This is the open vessel of a lidded laboratory crucible; it must hold at least 40 ml to the brim and a 100 g charge, weigh no more than 35 g, and let the user see the sample at 900 °C. Taking the furnace floor as datum, it stands flat at height 0, also hangs in a wire triangle with a 34 mm inscribed circle, and may reach 60 mm. An 11 g lid, its mass centred at rim height, rests there on a flat underside 41 mm across; the lid's skirt, 42 mm in bore, hangs 6 mm below that seat and must stay loose even if diameters stray by 1.5%. Covered and empty, it may not tip at 15°, and the lid can pass down 20 N centrally. It goes from bench to hot furnace, meets nitric, hydrochloric and sulphuric acid, and may shed no metal; 2,000 are needed a year.

Clear, metal-free and steady at 900 °C means fused quartz, which also grows too little to crack easily on sudden heating. For 2,000 a year I form it from 40 × 2 mm tube on a glass lathe, then anneal it.

The rim keeps the tube's 40 mm, leaving 1 mm a side inside the skirt. Its edges are rounded to 0.5 mm, so the flat seat ends at 39 mm, inside the lid's 41 mm flat even with the lid pushed aside.

Below, the wall narrows at 23° to a 25 mm base, so the triangle catches it about 11 mm up. A 60 mm radius leads into the straight upper wall, which keeps the volume: 45 ml at 53 mm high. The even 2 mm wall gives 28 g.

The base is flat over 24 mm. With the lid on, the centre of mass is about 34 mm up, so it tips at atan(12/34) = 19°. A 2 mm radius inside the floor leaves no crevice for residue.

The part in FreeCAD (millimetres):

```python
"""Cup. Tall cup of even wall, with a flat base and a flat rim that seats the lid."""

from math import radians, sin, tan

import FreeCAD as App
import Part
from FreeCAD import Vector

CUP_D = 40
CUP_H = 53
BASE_D = 25  # where the taper meets the base
WALL = 2
TAPER_ANGLE = 23  # lower wall, from the axis
BELLY_R = 60  # blends the taper into the straight wall
HEEL_R = 0.7  # edge of the base
FLOOR_R = 2  # inside corner, keeps no residue
LIP_R = 0.5  # fire-polished edges of the rim
KNEE_Z = (CUP_D - BASE_D) / 2 / tan(radians(TAPER_ANGLE))  # taper meets straight wall
CUP_OUTER = [
    (0, 0, 0),
    (BASE_D / 2, 0, HEEL_R),
    (CUP_D / 2, KNEE_Z, BELLY_R),
    (CUP_D / 2, CUP_H, LIP_R),
]
CUP_INNER = [
    (0, WALL, 0),
    (BASE_D / 2 - WALL * tan(radians(45 - TAPER_ANGLE / 2)), WALL, FLOOR_R),
    (CUP_D / 2 - WALL, KNEE_Z + WALL * tan(radians(TAPER_ANGLE / 2)), BELLY_R - WALL),
    (CUP_D / 2 - WALL, CUP_H, LIP_R),
]


def half_section(outer, inner):
    """The glass between an outer and an inner line, with its corners rounded."""
    corners = outer + inner[::-1]
    points = [Vector(r, 0, z) for r, z, _ in corners]
    bends = []  # start, middle and end of the arc at each corner
    for i, (_, _, rounding) in enumerate(corners):
        corner = points[i]
        if not rounding:
            bends.append((corner, corner, corner))
            continue
        back = (points[i - 1] - corner).normalize()
        ahead = (points[(i + 1) % len(points)] - corner).normalize()
        half_angle = back.getAngle(ahead) / 2
        setback = rounding / tan(half_angle)
        inward = (back + ahead).normalize()
        middle = corner + inward * (rounding / sin(half_angle) - rounding)
        bends.append((corner + back * setback, middle, corner + ahead * setback))

    edges = []
    for i, (start, middle, end) in enumerate(bends):
        edges.append(Part.LineSegment(bends[i - 1][2], start).toShape())
        if corners[i][2]:
            edges.append(Part.Arc(start, middle, end).toShape())
    return Part.Face(Part.Wire(edges))


cup = half_section(CUP_OUTER, CUP_INNER).revolve(Vector(0, 0, 0), Vector(0, 0, 1), 360)

result = cup
Part.show(result)
```
